- Lower of the two springs that centre a skateboard's steering. It presses the steering arm's eye up against the spring above.
- Datum: the seat face under the eye, measured down along the kingpin.
- Seat: 21.8 mm across, opening to 22, 1.9 mm deep, with a 0.4 mm corner.
- A cup washer's floor lies 10.5 mm below the datum; its pocket is 17.6 mm across.
- Kingpin: 9.53 mm across.
- Around the washer the arm has a bowl only 23.8 mm wide, and this tips up to 25° from the kingpin's line.
- Must stay under squeeze at rest; riders tighten the nut by up to two turns more.
- Street dirt and rain; 100,000 a year.

Space shapes this one. A straight 21.5 mm bushing would need a cup washer over 24 mm wide, and the bowl round it measures 23.8. So the bushing tapers, from 21.5 mm at the seat, where it steadies the eye, to 17 mm at the washer.

It is moulded in TPU, which springs back after being pinched on one side and doesn't rust. Free height is 11.5 mm for a 10.5 mm room, so 1 mm of squeeze takes up all play before the rider touches the nut.

The bore is 9.7 mm, an easy slide on the kingpin. That leaves 3.65 mm of wall at the small end and 5.9 at the large one, and the taper is its own draft. The outer edges have 0.5 mm chamfers that clear the seat's corner.

CAD program (CadQuery, mm):

```python
"""Cone bushing. Its origin lies at the small end, on the cup washer's floor, and z points up along the kingpin to the eye's seat."""

import cadquery as cq

CONE_D, CONE_TIP_D, CONE_H = 21.5, 17, 10.5
BUSHING_BORE = 9.7
BUSHING_EDGE = 0.5
PRELOAD = 1  # each bushing is this much taller than its room under the nut
road_d = CONE_TIP_D
deck_d = CONE_D
height = CONE_H + PRELOAD

result = (
    cq.Workplane("XZ")
    .polyline([(0, 0), (road_d / 2, 0), (deck_d / 2, height), (0, height)])
    .close()
    .revolve(360, (0, 0), (0, 1))
    .edges("%CIRCLE")
    .chamfer(BUSHING_EDGE)
    .faces(">Z")
    .workplane()
    .hole(BUSHING_BORE)
)
```
